This is the top half of a folding arm that carries one motor of a toy quadcopter. Datum: pivot axis, +x along the arm, z from the ground; mm.

- Lower half meets it at z 16.1: drum radius 3.9, beam 4.2 wide, round pod 7.6 across at x 15.56. A sprung loop on the pod's outer side catches it: inner radius 3.95, eye 2 wide, its top at z 17.8. Behind the loop the lower pod's wall is cut down to z 14.6 over 80°. The lower beam's channel is 2.6 wide.
- Motor 6.0 × 14, inserted from below, front face z 22.3, nose 2.2 across. It pulls up with at most 0.12 N, on a full cell, and needs air.
- Propeller hub begins at z 23.2.
- Two 0.5 leads lie on z 14.85 and must be pinched at x 8.7.
- Pivot stub 3.4; a coil spring round it, 4.5 across, stands on z 16.9 with 4 N.
- Fixed cap, 10 across, above the drum at z 19; the arm rises 0.35.
- A finger pushes the pod sideways with 10 N.
- 400,000 a year.

The motor has to go in from below and stay there, so the pod is a tube with four tabs turned in at its top. The can meets the tabs at z = 22.3, and they take the thrust. The bore is 6.1 mm, with four crush ribs 5.8 mm across that grip the can without a tight tolerance. Four windows leave a finger behind each tab and let air reach the motor.

A barb on the outer side stands 0.55 mm proud. Its top is square, so the loop can't ride off when the halves are pulled apart. A tongue behind the loop reaches down into the lower half and lines the pods up.

The drum has a 3.6 mm journal and a 4.8 mm cup for the spring. Its top is lowered to z = 18.5 to leave room for the rise. A cross rib at x = 8.7 comes down to 0.45 mm above the leads' floor and pinches them.

PA6 is moulded with walls of 0.65 to 0.8 mm in the pod and the beam's sides, 1.15 mm in the beam's roof, 0.8 mm where it is lowered under the cap, and 1.5 mm round the spring: it fills thin sections and is tough enough for knocks.

The model, in CadQuery:

```python
"""Upper arm."""

from math import hypot, radians, tan
import cadquery as cq

PIVOT_XY = 16.5
ROTOR_XY = 27.5
PIVOT_R = hypot(PIVOT_XY, PIVOT_XY)
ARM_L = hypot(ROTOR_XY, ROTOR_XY) - PIVOT_R
DRAFT = 1
SLIM_DRAFT = 0.6
PLAY = 0.1  # a side, in the pivots' journals and at locating faces
END_PLAY, DRUM_PLAY = 0.15, 0.2  # below each drum, above it when it is lifted, and at the catches; round the cap
LEAD_IN = 0.3
BLEND = 0.3  # of inside corners and of the arms' edges
CAP_R = 5
CAP_Z = 19
EAR_TOP = 12.2
POST_D = 3.4
LIFT = 0.35
SPRING_ROOM_D = 4.8
ARM_WALL = 0.8  # the pods are too slim for ABS to fill, so the arms are nylon
DRUM_R = 3.9
ARM_W = 4.2
ARM_Z, ARM_TOP = EAR_TOP + END_PLAY, CAP_Z - END_PLAY
ARM_SEAM_Z = 16.1
DRUM_TOP = ARM_TOP - LIFT  # under the cap the arm is lower by its lift
SPRING_Z = ARM_SEAM_Z + ARM_WALL
DIMPLE_X, DIMPLE_D, DIMPLE_DEEP = 8, 0.7, 0.15
JOURNAL_R = POST_D / 2 + PLAY
SLOT_Z = 14.85
GRIP_X, GRIP_GAP = 8.7, 0.45  # two cross ribs pinch the leads in the beam; the upper one also locates the arm's halves
POD_R = 3.8
POD_TOP = 23.1
TAB_R = 2
WINDOW_W, WINDOW_Z, WINDOW_CORNER = 3.1, 19.5, 0.6
LOOP_ANGLE = 60
LOOP_ROOT_Z = 14.6
LOOP_EYE_TOP = 17.8
BARB_OUT, BARB_W, BARB_H = 0.55, 1.7, 1.5  # its top is square, so a pull draws the loop tighter
TONGUE_ANGLE = 80  # the upper half reaches down behind the loop
MOTOR_D = 6
MOTOR_Z = POD_TOP - ARM_WALL
MOTOR_BORE_R = (MOTOR_D + PLAY) / 2
MOTOR_GRIP, CRUSH_R = 0.2, 0.3  # across four crush ribs in the bore


def block(x0, x1, y0, y1, z0, z1):
    """A box between its limits."""
    return cq.Workplane(origin=(x0, y0, z0)).box(x1 - x0, y1 - y0, z1 - z0, centered=False)


def turned(outline, start=0, end=360, x=0):
    """An outline of (radius, z) turned about the upright through x, from one angle to another."""
    return (
        cq.Workplane("XZ")
        .polyline(outline)
        .close()
        .revolve(end - start, (0, 0), (0, 1))
        .rotate((0, 0, 0), (0, 0, 1), start)
        .translate((x, 0, 0))
    )


def lean(height, angle=DRAFT):
    """How far a drafted wall moves over its height."""
    return height * tan(radians(angle))


def arm_body(z):
    """Drum and beam up to the motor's axis, from the arm's seam to z."""
    seam = cq.Workplane(origin=(0, 0, ARM_SEAM_Z))
    drum = seam.circle(DRUM_R).extrude(z - ARM_SEAM_Z, taper=SLIM_DRAFT)
    beam = (
        cq.Workplane(origin=(0, 0, ARM_SEAM_Z))
        .rect(ARM_L, ARM_W, centered=(False, True))
        .extrude(z - ARM_SEAM_Z, taper=SLIM_DRAFT)
    )
    return drum.union(beam).faces(">Z").edges("not >X").fillet(BLEND)


def channel(z, start, inset=ARM_WALL):
    """The hollow of the beam, from the arm's seam to z, and from start to the motor's axis."""
    return (
        cq.Workplane(origin=(start, 0, ARM_SEAM_Z))
        .rect(ARM_L - start, ARM_W - 2 * inset, centered=(False, True))
        .extrude(z - ARM_SEAM_Z, taper=SLIM_DRAFT)
        .faces(">Z")
        .edges("not >X")
        .fillet(BLEND)
    )


def motor_windows():
    """Four windows that leave four fingers round the can."""
    high = POD_TOP + WINDOW_CORNER - WINDOW_Z
    sections = []
    for r in (TAB_R / 2, POD_R):
        half = WINDOW_W / 2 * (r + 1) / (POD_R + 1)
        section = (
            cq.Sketch()
            .polygon([
                (-half, WINDOW_Z),
                (half, WINDOW_Z),
                (half + lean(high), WINDOW_Z + high),
                (-half - lean(high), WINDOW_Z + high),
                (-half, WINDOW_Z),
            ])
            .vertices("<Y")
            .fillet(WINDOW_CORNER * half / (WINDOW_W / 2))
            .reset()
        )
        sections.append(section.moved(cq.Location(cq.Vector(0, 0, r))))
    window = cq.Workplane("YZ").placeSketch(*sections).loft(ruled=True).val()
    return (
        cq.Workplane(origin=(ARM_L, 0, 0))
        .polarArray(0, 45, 360, 4)
        .eachpoint(lambda loc: window.moved(loc), useLocalCoordinates=True)
    )


def barb():
    """The catch for the leg's loop, with its ramp below."""
    top, root = LOOP_EYE_TOP - END_PLAY, POD_R - ARM_WALL / 2
    ramp = turned(
        [(root, top - BARB_H), (POD_R - 2 * PLAY, top - BARB_H), (POD_R + BARB_OUT, top - LEAD_IN), (POD_R + BARB_OUT, top), (root, top)],
        -LOOP_ANGLE / 2, LOOP_ANGLE / 2, ARM_L,
    )
    return ramp.intersect(block(ARM_L, 2 * ARM_L, -BARB_W / 2, BARB_W / 2, ARM_Z, POD_TOP))


def grip_rib():
    """Reaches down into the lower half's channel, and on to the motor leads."""
    half, tip, root = ARM_W / 2 - ARM_WALL - PLAY / 2, SLOT_Z + GRIP_GAP, DRUM_TOP - ARM_WALL / 2
    side = [(half - LEAD_IN, tip), (half, tip + LEAD_IN), (half, ARM_SEAM_Z), (half + ARM_WALL / 2, ARM_SEAM_Z), (half + ARM_WALL / 2, root)]
    return (
        cq.Workplane("YZ", origin=(GRIP_X, 0, 0))
        .polyline(side + [(-y, z) for y, z in reversed(side)])
        .close()
        .extrude(ARM_WALL / 2, both=True)
    )


def crush_ribs():
    """Grip the motor's can; their lower ends are lead-ins."""
    z = ARM_TOP - ARM_WALL
    rib = turned([(0, z), (CRUSH_R / 3, z), (CRUSH_R, z + 2 * LEAD_IN), (CRUSH_R, MOTOR_Z), (0, MOTOR_Z)]).val()
    return (
        cq.Workplane(origin=(ARM_L, 0, 0))
        .polarArray((MOTOR_D - MOTOR_GRIP) / 2 + CRUSH_R, 0, 360, 4)
        .eachpoint(lambda loc: rib.moved(loc), useLocalCoordinates=True)
    )


bore, top_r, cup = MOTOR_BORE_R, POD_R - lean(POD_TOP - ARM_SEAM_Z, SLIM_DRAFT), SPRING_ROOM_D / 2
tongue_z = LOOP_ROOT_Z + PLAY
arm = (
    arm_body(ARM_TOP)
    .cut(turned([(0, DRUM_TOP), (CAP_R + DRUM_PLAY, DRUM_TOP), (CAP_R + DRUM_PLAY + LIFT, ARM_TOP + PLAY), (0, ARM_TOP + PLAY)]))
    .union(turned([(0, ARM_SEAM_Z), (POD_R, ARM_SEAM_Z), (top_r, POD_TOP - LEAD_IN), (top_r - LEAD_IN, POD_TOP), (0, POD_TOP)], x=ARM_L))
    .union(turned([(bore + PLAY, tongue_z), (POD_R - LEAD_IN, tongue_z), (POD_R, tongue_z + LEAD_IN), (POD_R, ARM_SEAM_Z), (bore + PLAY, ARM_SEAM_Z)],
                  2 - TONGUE_ANGLE / 2, TONGUE_ANGLE / 2 - 2, ARM_L))
    .union(barb())
    .cut(channel(DRUM_TOP - ARM_WALL, DRUM_R))
    .union(grip_rib())
    .cut(turned([(0, ARM_SEAM_Z), (bore + PLAY, ARM_SEAM_Z), (bore, ARM_SEAM_Z + 2 * LEAD_IN), (bore, MOTOR_Z), (TAB_R, MOTOR_Z), (TAB_R, POD_TOP), (0, POD_TOP)], x=ARM_L))
    .union(crush_ribs())
    .cut(motor_windows())
    .cut(turned([(0, ARM_SEAM_Z), (JOURNAL_R, ARM_SEAM_Z), (JOURNAL_R, SPRING_Z - PLAY), (JOURNAL_R + PLAY, SPRING_Z), (cup, SPRING_Z),  # journal and spring cup
                 (cup + lean(DRUM_TOP - SPRING_Z), DRUM_TOP - LEAD_IN), (cup + LEAD_IN, DRUM_TOP), (0, DRUM_TOP)]))
    .cut(cq.Workplane(origin=(DIMPLE_X, 0, ARM_TOP)).circle(DIMPLE_D / 2).extrude(-DIMPLE_DEEP))
)

result = arm
```
